This shaft carries torque from a gearbox inside a robot's hull to the track sprocket outside. Positions run outwards from the mounting face of the bearing housing.

- Gearbox: 25 mm bore with an 8 mm keyway, from −62 to −25 mm.
- Bearings: two 25 × 52 × 15 mm, at −21 to −6 and 11 to 26 mm. The shaft must be located by them in both directions.
- Lip seal: for a 30 mm shaft, at 28 to 35 mm.
- Sprocket hub: 25 mm bore with an 8 mm keyway, from 39 to 78 mm, drawn on by an M10 end bolt that reaches to 55 mm.
- Keys: 8 × 7 × 32 mm.
- Torque: 110 N m continuous, 220 N m peak, reversing. The chain pulls sideways with 1,530 N at 61 mm.
- Water and grit outside the seal.
- 12 a year.

Bearings, gearbox and hub all ask for 25 mm, so I check that size first. Peak torque gives 16 × 220,000 / (π × 25³) = 72 MPa in shear. The chain pulls 42.5 mm outside the outer bearing's centre: 65 N m, or 42 MPa. Together that is about 131 MPa. A keyway's corners at least double it, and the load reverses, so I choose 42CrMo4.

A 30 mm collar from 26 to 39 mm does three jobs: the bearing stops against its inner end, the seal runs on it, and the end bolt draws the hub against its outer end. A circlip groove behind the inner bearing locates the shaft the other way.

The collar's inner edge is broken by only 0.2 mm, which leaves a face of 29.6 mm. The bearing's own rounded corner reaches to 27 or 28 mm, so they meet on a ring 0.8 to 1.3 mm wide; a chamfer of 0.8 mm would leave just 0.2 to 0.7 mm. The collar's inner foot sees 129 MPa, reversing, and a crack could start from a sharp corner there. Both feet therefore have a radius of 0.6 mm, which clears the corners of bearing and hub.

The shaft goes into its housing outwards, through the seal. The 0.5 mm chamfer on the collar's outer edge starts at 29 mm, where a lip for 30 mm wants about 27.5 mm. A larger one would take away the hub's stop, so I have the shaft fitted with a thin tapered sleeve over that end, which leads the lip on and is then drawn off outwards.

The key seats are 4 mm deep. At peak torque each key presses with 17.6 kN on 24 × 4 mm, 183 MPa. Only 3 mm of it stand in the gearbox's or hub's keyway, which makes 244 MPa there; keys and hub are of C45, which yields at about 300 MPa. The M10 thread is 26 mm deep. The shaft is turned, milled for its keys and nickel plated against the wet. Before plating, the collar is plunge ground: the fine spiral that turning leaves would carry water under the seal's lip in one direction.

CAD program (build123d, mm):

```python
"""Drive shaft."""

import math
from build123d import *

PITCH = {3: 0.5, 4: 0.7, 5: 0.8, 6: 1, 8: 1.25, 10: 1.5, 12: 1.75}
GROOVE_W = 3.3
GROOVE_DEEP = 2
DRIVE_BEARING, DRIVE_BEARING_ZS, DRIVE_SEAL = (25, 52, 15), (-21, 11), (30, 47, 7)  # 6205
SHAFT_FROM, SHAFT_COLLAR_TO, SHAFT_TO, SHAFT_TAPPED = -61, 39, 77, 26
KEY_W = 8
KEY_H = 7
KEY_L = 32
KEY_SEAT = 4
KEY_ZS = (-42, 58)
COLLAR_FOOT_R = 0.6  # clears the corners of bearing and hub


def sin(a):
    return math.sin(math.radians(a))


def cos(a):
    return math.cos(math.radians(a))


def outline(*points):
    """A face through (x, y) corners; a third number rounds that corner, or chamfers it if negative."""
    spots, stops = [Vector(*p[:2]) for p in points], []
    for k, (p, here) in enumerate(zip(points, spots)):
        back, on = (spots[k - 1] - here).normalized(), (spots[(k + 1) % len(spots)] - here).normalized()
        size, half = p[2] if len(p) > 2 else 0, back.get_angle(on) / 2
        cut = size * cos(half) / sin(half) if size > 0 else -size
        crown = here + (back + on).normalized() * (size / sin(half) - size) if size > 0 else None
        stops.append((here + back * cut, crown, here + on * cut))
    edges = []
    for (start, crown, end), after in zip(stops, stops[1:] + stops[:1]):
        if (end - start).length > 1e-6:
            edges.append(Edge.make_line(start, end) if crown is None else Edge.make_three_point_arc(start, crown, end))
        if (after[0] - end).length > 1e-6:
            edges.append(Edge.make_line(end, after[0]))
    face = Face(Wire(edges))
    return face if face.normal_at().Z > 0 else -face


def section(*points):
    """Half the section of a turned piece from (diameter, z) corners, rounded or chamfered as in outline."""
    return Plane.XZ * outline(*[(p[0] / 2, *p[1:]) for p in points])


def groove(d, z, width=GROOVE_W, deep=GROOVE_DEEP, on=None):
    """The corners of a groove from z upward, in a shaft for a bore of d."""
    return [(on or d, z), (d - 2 * deep, z), (d - 2 * deep, z + width), (on or d, z + width)]


def tap_hole(d, deep):
    """Half the section of a blind tapped hole that goes down from z = 0."""
    core, drilled = d - PITCH[d], deep + 3 * PITCH[d]
    return section((0, 0), (d, 0), (d, -deep), (core, -deep), (core, -drilled), (0, -drilled - 0.3 * core))


def blind_thread(d, deep):
    return Solid.revolve(tap_hole(d, deep), 360, Axis.Z)


BEARING_END = DRIVE_BEARING_ZS[1] + DRIVE_BEARING[2]

d, collar = DRIVE_BEARING[0], DRIVE_SEAL[0]
# The collar's outer chamfer is small, to leave the hub its stop: a tapered sleeve leads the seal's lip over it
with BuildPart() as shaft:
    revolve(section((0, SHAFT_FROM), (d, SHAFT_FROM, -1), *groove(d, DRIVE_BEARING_ZS[0] - 1.3, 1.3, 0.55), (d, BEARING_END, COLLAR_FOOT_R), (collar, BEARING_END, -0.2),
                    (collar, SHAFT_COLLAR_TO, -0.5), (d, SHAFT_COLLAR_TO, COLLAR_FOOT_R), (d, SHAFT_TO, -1), (0, SHAFT_TO)), Axis.Z)
    with BuildSketch(Plane.YZ.offset(d / 2 - KEY_SEAT)):
        with Locations([(0, z) for z in KEY_ZS]):
            SlotOverall(KEY_L, KEY_W, rotation=90)
    extrude(amount=KEY_H, mode=Mode.SUBTRACT)
    with Locations((0, 0, SHAFT_TO)):
        add(blind_thread(10, SHAFT_TAPPED), mode=Mode.SUBTRACT)

result = shaft.part
```
